This piece is the output of a car window drive. It takes torque from a gear wheel through rubber blocks and turns the cable drum. Distances run outward from the wheel's open face.

- Torque: 9 Nm either way at stall.
- Wheel: three pockets, 7.8 mm deep, radii 8 to 22.6 mm. In the middle of each, two rubber blocks, 6.8 mm high and reaching radius 21.6, leave a 2.8 mm slot; squeeze them 0.1 mm a side. A rubber ring fills the first 1.5 mm out to radius 10.
- Fixed steel axle: 7.9 mm thick to 4.7, 7 mm from 5.5. A washer at 18.1 retains the piece.
- Cover: inner face at 2.9; a lead-in that narrows from 21.1 mm there to 20.3 mm at 3.9; 20.3 mm recess from 3.9 to 6.3 for an O-ring 17 x 2; then a 17.4 mm bore to 7.5.
- A second O-ring, 7 x 1.5, seals the axle at the outer end.
- Drum: 12-tooth spline, module 1.25, 30°, from 8 to 18.
- Grease inside, water outside, -40 to +85 °C.
- 1,000,000 a year.

Jaws, seal seats and spline in one piece call for a moulding, and 9 Nm calls for a strong one: PA6-GF30.

Three jaws, 3 mm thick at the root, fill the slots with the squeeze asked there. Half a degree of draft thins them, so that near the tip they squeeze by only 0.04 mm a side; the wheel's ribs between the pockets thicken by as much towards the floor, and make up the rest from the blocks' other side. The jaws run from radius 10.2, clear of the rubber ring, to 21.6. Each takes 9 / (3 x 0.0159) = 189 N, about 3.6 mm above its root, which gives some 42 MPa. Their tips are chamfered to enter the rubber and stop 0.5 mm short of the pocket's floor. A disc 2.2 mm thick shuts the blocks in.

Torsion is worst where the spline begins: about 23 MPa between its root and the bore.

Two lands, each 4 mm long with 0.15 mm of play, run on the axle's two diameters. A recess in the outer end squeezes the small O-ring by 0.3 mm. A shoulder ending at 3.9 keeps the large one inside its recess. The spline has half a degree of draft, so that it leaves the mould.

The model, in FreeCAD:

```python
"""Driver. The wheel's open face is at z = -6, and outward is -z."""

import FreeCAD as App
import Part
from FreeCAD import Vector
from math import acos, cos, degrees, pi, radians, sin, tan

DRAFT = 1
WALL = 1.8
ROOT_ROUND = 0.15
AXLE_D = 7.9
AXLE_PILOT = 7
PLAY = 0.2
LAND, LAND_PLAY = 4, 0.15  # the driver runs on two lands, one on the axle's shank and one on its pilot
FACE = 7.2
WHEEL_DOWN = -6
JAWS = 3
JAW_T = 3
JAW_R = (10.2, 21.6)
JAW_POINT = 0.8
DRIVER_T, DRIVER_R = 2.2, 22.4
DRIVER_TOP = WHEEL_DOWN - PLAY
DRIVER_UNDER = DRIVER_TOP - DRIVER_T
SHANK_END = DRIVER_TOP - 0.5 - LAND
NECK_D, NECK_END, SPLINE_END = 17, -14, -24
SPLINE_MODULE, SPLINE_TEETH, SPLINE_FLANK, SPLINE_POINT = 1.25, 12, 30, 2.5  # ISO 4156 spline for the regulator's drum, with draft
CORD_GAP = 1.65
CORD_TOP = -9.9
AXLE_CORD_GAP = 1.2
AXLE_CORD_ROOM = 2
AXLE_LEAD_IN = 0.65
LEAD_IN_W = 0.38
Z = Vector(0, 0, 1)


def polar(r, angle):
    return Vector(r * cos(radians(angle)), r * sin(radians(angle)), 0)


def turned(*points):
    """The (radius, z) profile, revolved."""
    profile = [Vector(r, 0, z) for r, z in points]
    return Part.Face(Part.makePolygon(profile + profile[:1])).revolve(Vector(), Z, 360)


def toothed(z, teeth, pitch_r, root_r, tip_r, thickness, flank):
    """An involute outline with round roots and a tooth on +x."""
    def half(r):
        a, b = radians(flank), acos(pitch_r * cos(radians(flank)) / r)
        return degrees(thickness / 2 / pitch_r + tan(a) - a - tan(b) + b)
    low, mid, step = root_r + ROOT_ROUND, (root_r + ROOT_ROUND + tip_r) / 2, 360 / teeth
    edges = []
    for k in range(teeth):
        at = k * step
        tip_start, tip_end = polar(tip_r, at - half(tip_r)), polar(tip_r, at + half(tip_r))
        root_start, root_end = polar(low, at + half(low)), polar(low, at + step - half(low))
        edges += [
            Part.Arc(polar(low, at - half(low)), polar(mid, at - half(mid)), tip_start).toShape(),
            Part.LineSegment(tip_start, tip_end).toShape(),
            Part.Arc(tip_end, polar(mid, at + half(mid)), root_start).toShape(),
            Part.Arc(root_start, polar(root_r, at + step / 2), root_end).toShape(),
        ]
    return Part.Wire(edges).translated(Vector(0, 0, z))


def drafted_bar(length, width, height, inset):
    """A bar along x whose two long sides lean in by inset."""
    profile = [
        Vector(-length / 2, -width / 2, 0),
        Vector(-length / 2, width / 2, 0),
        Vector(-length / 2, width / 2 - inset, height),
        Vector(-length / 2, -width / 2 + inset, height),
    ]
    return Part.Face(Part.makePolygon(profile + profile[:1])).extrude(Vector(length, 0, 0))


def drafted_block(length, width, height, corner_r, draft):
    """A block with round corners that narrows upwards from z = 0."""
    inset = height * tan(radians(draft))
    x, y = length / 2 - corner_r, width / 2 - corner_r
    parts = [drafted_bar(2 * y, length, height, inset).rotated(Vector(), Z, 90)]
    for k, centre in enumerate((Vector(x, y, 0), Vector(-x, y, 0), Vector(-x, -y, 0), Vector(x, -y, 0))):
        corner = Part.makeCone(corner_r, corner_r - inset, height, centre, Z, 90)
        parts.append(corner.rotated(centre, Z, k * 90))
    return drafted_bar(2 * x, width, height, inset).multiFuse(parts).removeSplitter()


pitch_r, gland = SPLINE_MODULE * SPLINE_TEETH / 2, AXLE_PILOT / 2 + AXLE_CORD_GAP
root_r, point = pitch_r - 0.75 * SPLINE_MODULE, SPLINE_END + SPLINE_POINT
big, small, floor = (AXLE_D + LAND_PLAY) / 2, (AXLE_PILOT + LAND_PLAY) / 2, SPLINE_END + AXLE_CORD_ROOM
lean = LAND * tan(radians(DRAFT / 2))
thick, thin = (toothed(z, SPLINE_TEETH, pitch_r, root_r - less, pitch_r + SPLINE_MODULE / 2 - less, pi * SPLINE_MODULE / 2 - 2 * less / cos(radians(SPLINE_FLANK)), SPLINE_FLANK)
               for z, less in ((NECK_END, 0), (point, (NECK_END - point) * tan(radians(DRAFT / 2)))))
pointed = toothed(SPLINE_END, SPLINE_TEETH, pitch_r, root_r - 0.15, root_r + 0.4, 0.2, SPLINE_FLANK)

jaw_h = FACE / 2 - WALL - 0.5 - DRIVER_TOP
jaw = drafted_block(JAW_R[1] - JAW_R[0], JAW_T, jaw_h, 1, DRAFT / 2)
jaw = jaw.makeChamfer(JAW_POINT, [e for e in jaw.Edges if e.CenterOfMass.z > jaw_h - 0.01])
jaw = jaw.translated(Vector(sum(JAW_R) / 2, 0, DRIVER_TOP))

driver = Part.makeCylinder(DRIVER_R, DRIVER_T, Vector(0, 0, DRIVER_UNDER))
for k in range(JAWS):
    driver = driver.fuse(jaw.rotated(Vector(), Z, (k + 0.5) * 360 / JAWS))
driver = driver.makeFillet(0.4, [e for e in driver.Edges if abs(e.CenterOfMass.z - DRIVER_TOP) < 0.01 and not e.isClosed()])

# The shoulder keeps the O-ring below its gland's lead-in
shoulder = NECK_D / 2 + CORD_GAP - 0.35
neck = turned((0, DRIVER_UNDER), (shoulder, DRIVER_UNDER), (shoulder - 0.05, CORD_TOP), (NECK_D / 2, CORD_TOP), (NECK_D / 2 - 0.05, NECK_END + 0.6), (NECK_D / 2 - 0.25, NECK_END), (0, NECK_END))
spline = Part.makeLoft([thick, thin, pointed], True, True)
bore = turned((0, SPLINE_END), (gland + LEAD_IN_W, SPLINE_END), (gland, SPLINE_END + AXLE_LEAD_IN), (gland, floor), (small, floor), (small + lean, floor + LAND),
              (small + 0.3, floor + LAND + 0.6), (big, SHANK_END), (big + lean, SHANK_END + LAND), (big + 0.5, DRIVER_TOP), (0, DRIVER_TOP))

result = driver.fuse(neck).fuse(spline).cut(bore)
Part.show(result)
```
